A spring housing swings on this axle at the hip of a wearable lifting aid. Make 400 a year.

Heights count outward from the inner face of the hip plate.
- The plate has a recess 33 mm across and 1 mm deep in its inner face, a 17 mm through hole, and four M3 threads on a 12.5 mm radius, 3 mm deep.
- A belt lies 2 mm inside that face; nothing may stand beyond this.
- Plain polymer bushes run on the axle: 12 mm bore from 4 to 16 mm, and 10 mm bore from 35.5 to 39.5 mm.
- Between them, from 18.2 to 35.1 mm, a turning sleeve has a bore of 10.6 mm.
- A cap, held by a central M4 screw, keeps the housing on with 0.1 mm of end play.
- Worst load: a sideways moment of 16 Nm from the leg.
- Swings of 80 degrees, half a million times, in dust and sweat.

The moment settles the root. At 11.96 mm diameter, 16 Nm gives 32 x 16,000 / (π x 11.96³) = 95 MPa. The slimmer journal works harder. The housing passes the moment on as two forces; at the middles of the bushes, 27.5 mm apart, they are 16,000 / 27.5 = 582 N each. At the foot of the cone, 19.6 mm from the outer one, that makes 11.4 Nm on 9.96 mm, or 118 MPa. Wherever in the bushes the forces act, the moment there can't pass 16 Nm, or 165 MPa. 7075-T6 yields near 500 MPa, so steel's weight isn't needed. Hard anodising gives the bushes a hard surface that sweat doesn't attack.

The axle is turned in one piece with its flange, 33 mm across and 3 mm thick. One millimetre sits in the plate's recess and centres it; the other two fill the room toward the belt. Four countersunk holes keep the M3 heads flush there. From the flange a 16 mm root tapers to the 12 mm journal, with 0.8 mm fillets at both ends of the taper.

At 16.3 mm, just past the first bush, a cone leads down to the 10 mm journal, which clears the sleeve. The end stands at 39.6 mm, so the cap seats on the axle and leaves the outer bush its 0.1 mm. An M4 thread 9 mm deep takes the cap's screw.

The model, in build123d:

```python
"""Hip axle. Its flange is screwed to the hip plate and takes the leg's sideways moment, which gives 95 MPa at its root."""

import math
from build123d import *

CLEAR = {2.5: 2.9, 3: 3.4, 4: 4.5}
CORE = {2.5: 2.05, 3: 2.5, 4: 3.3, 6: 5, 8: 7.2}
AXLE_D, AXLE_TIP_D, AXLE_STEP, AXLE_PLAY, END_PLAY = 12, 10, (16.3, 17.9), 0.04, 0.1
AXLE_FLANGE = (33, 3)
AXLE_SINK = 1
AXLE_ROOT_D = 16
AXLE_ROOT_R = 0.8
AXLE_SCREW_R = 12.5
DRUM_RIM = 36.5
COVER_T = 2
COVER_BUSH = (AXLE_TIP_D, 12, 4, 18, 1)
COVER_OUT = DRUM_RIM + COVER_T
AXLE_END = COVER_OUT + COVER_BUSH[4] + END_PLAY


def sin(angle):
    return math.sin(math.radians(angle))


def cos(angle):
    return math.cos(math.radians(angle))


def polar(radius, angle):
    return radius * cos(angle), radius * sin(angle)


def turned(outline):
    with BuildPart() as piece:
        with BuildSketch(Plane.XZ):
            Polygon(*outline, align=None)
        revolve(axis=Axis.Z)
    return piece.part


def tapped(size, thread, drilled):
    """A blind tapped hole down from z = 0: the thread at its major diameter, then the tap drill."""
    return turned([(0, -drilled), (CORE[size] / 2, -drilled), (CORE[size] / 2, -thread), (size / 2, -thread), (size / 2, 0), (0, 0)])


AXLE_THREAD = 9
AXLE_SCREWS = [polar(AXLE_SCREW_R, 45 + 90 * k) for k in range(4)]
AXLE_BACK = AXLE_SINK - AXLE_FLANGE[1]


def axle_outline():
    flange, root, shaft, tip = [(diameter - AXLE_PLAY) / 2 for diameter in (AXLE_FLANGE[0], AXLE_ROOT_D, AXLE_D, AXLE_TIP_D)]
    return [(0, AXLE_BACK), (flange, AXLE_BACK), (flange, AXLE_SINK), (root, AXLE_SINK), (shaft, AXLE_SINK + root - shaft), (shaft, AXLE_STEP[0]), (tip, AXLE_STEP[1]), (tip, AXLE_END - 0.5), (tip - 0.5, AXLE_END), (0, AXLE_END)]


outline = axle_outline()
with BuildPart() as axle:
    with BuildSketch(Plane.XZ) as section:
        Polygon(*outline, align=None)
        fillet([section.vertices().sort_by_distance((*outline[k], 0))[0] for k in (3, 4, 6)], AXLE_ROOT_R)
    revolve(axis=Axis.Z)
    with Locations((0, 0, AXLE_END)):
        add(tapped(4, AXLE_THREAD, AXLE_THREAD + 3), mode=Mode.SUBTRACT)
    with Locations(Pos(0, 0, AXLE_BACK) * Rot(180, 0, 0)), Locations(*AXLE_SCREWS):
        CounterSinkHole(CLEAR[3] / 2, 1.12 * 3, AXLE_FLANGE[1], counter_sink_angle=90)

result = axle.part
```
